- Job: a contact on the underside of a robot vacuum, through which its dock charges it with 19 V and 0.6 A.
- Datum: the centre of the contact, on the shell's outer seat.
- The shell is 2.4 mm thick here. Two slots go through it, centred 9.7 mm to the left and right. Each is 1.2 mm wide and 5.6 mm long, fore and aft.
- The dock's sprung contact wipes along it at every docking. It may land 7 mm off centre sideways and 6 mm fore and aft.
- Inside the shell, a lead is soldered to it.
- Environment: dust, damp floors, daily use for years.
- Needed: 120,000 a year.

The contact must carry a small current, resist wiping and damp, and reach through the shell to a solder joint. Brass strip does this cheaply: it stamps, bends and solders well, and nickel plating keeps the face from tarnishing.

At this volume a progressive die cuts the pad from 0.3 mm strip. It is 20 × 15 mm overall, so a contact that lands 7 mm sideways or 6 mm lengthwise is still on the flat. The corners are rounded to 1.5 mm.

A 5 mm wide tab rises at each end and passes through its 5.6 mm slot. Once the pad is in the shell, the tabs are folded inward over the 2.4 mm wall, so it needs no screw or glue. Each fold reaches 3 mm in from the pad's end and gives the lead a flat place for solder. A tab's section is 5 × 0.3 = 1.5 mm², ample for 0.6 A.

The part in CadQuery (millimetres):

```python
"""Charging pad. Its two tabs pass through the bottom shell and are folded down inside.

The origin is the centre of the pad's outer face, 0.3 below the shell's outer seat; z points up into the robot, and x runs sideways.
"""

import cadquery as cq

WALL = 2  # shells
BELLY = 10  # ground clearance
PAD_W = 20
PAD_H = 15
PAD_T = 0.3
PAD_SEAT, PAD_TAB = 9.6, 5
FLANGE_Z = BELLY + WALL

radius, rise, tab = PAD_T, FLANGE_Z - PAD_SEAT + PAD_T, 3
outer = radius + PAD_T
top = rise + PAD_T

contact = (
    cq.Workplane("XY")
    .box(PAD_W - 1.6, PAD_H, PAD_T, centered=(True, True, False))
    .edges("|Z")
    .fillet(1.5)
)

x0, x1 = PAD_W / 2 - PAD_T, PAD_W / 2
leg = (
    cq.Workplane("XZ")
    .moveTo(x1 - 2, 0)
    .lineTo(x1 - outer, 0)
    .tangentArcPoint((x1, outer), relative=False)
    .lineTo(x1, top - outer)
    .tangentArcPoint((x1 - outer, top), relative=False)
    .lineTo(x1 - tab, top)
    .lineTo(x1 - tab, rise)
    .lineTo(x0 - radius, rise)
    .tangentArcPoint((x0, rise - radius), relative=False)
    .lineTo(x0, PAD_T + radius)
    .tangentArcPoint((x0 - radius, PAD_T), relative=False)
    .lineTo(x1 - 2, PAD_T)
    .close()
    .extrude(PAD_TAB / 2, both=True)
)

result = contact.union(leg).union(leg.mirror("YZ"))
```
